- Closes the opening through which a technician reaches fuses and boards in an indoor robot.
- The opening is 228 × 62 mm with R8 corners, in a flat plastic wall that leans 1 degree from upright.
- Measured from the opening's middle, M3 threads lie at (±122, ±18).
- The flat part of the wall is about 285 mm wide.
- A 10 W computer and a power board sit behind it and need air.
- Load: a 50 N hand push. Indoor air, no splashing.
- 1,500 needed each year; the works-cost aim is tight.

Nothing here needs a third dimension: the wall is flat and the threads are already in it. A flat piece routed from 3 mm ABS sheet does the job and saves a mould. A 3 mm cutter makes the slots, the screw holes and the outline. A laser won't do: it melts the edges of ABS and drives off hydrogen cyanide.

At 258 × 72 mm it overlaps the opening by 15 mm at each end, where the screws are, and by 5 mm above and below. The 3.8 mm holes give M3 screws 0.4 mm of play each way, enough for the position error of threads set in plastic.

For air, 23 upright slots of 30 × 3.5 mm stand 9 mm apart. They give about 23 × 102 = 2,350 mm² of open area and leave 5.5 mm bars between them. The row is 201.5 mm long, so every slot lies over the opening.

CAD program (CadQuery, mm):

```python
"""Service hatch."""

import cadquery as cq

SIDES = (-1, 1)  # left, right
WALL = 3
CLEAR = {3: 3.4, 4: 4.5, 5: 5.5, 6: 6.6, 8: 9}
HATCH = (228, 62)
HATCH_SCREWS = [(sx * 122, sz * 18) for sx in SIDES for sz in SIDES]
VENT_PITCH = 9
VENT_COUNT = 23

result = (
    cq.Workplane("XY")
    .box(HATCH[0] + 30, HATCH[1] + 10, WALL, centered=(True, True, False))
    .edges("|Z")
    .fillet(8)
    .cut(
        cq.Workplane("XY")
        .rarray(VENT_PITCH, 1, VENT_COUNT, 1)
        .slot2D(30, 3.5, 90)
        .extrude(WALL)
    )
    .cut(
        cq.Workplane("XY")
        .pushPoints(HATCH_SCREWS)
        .circle((CLEAR[3] + 0.4) / 2)
        .extrude(WALL)
    )
)
```
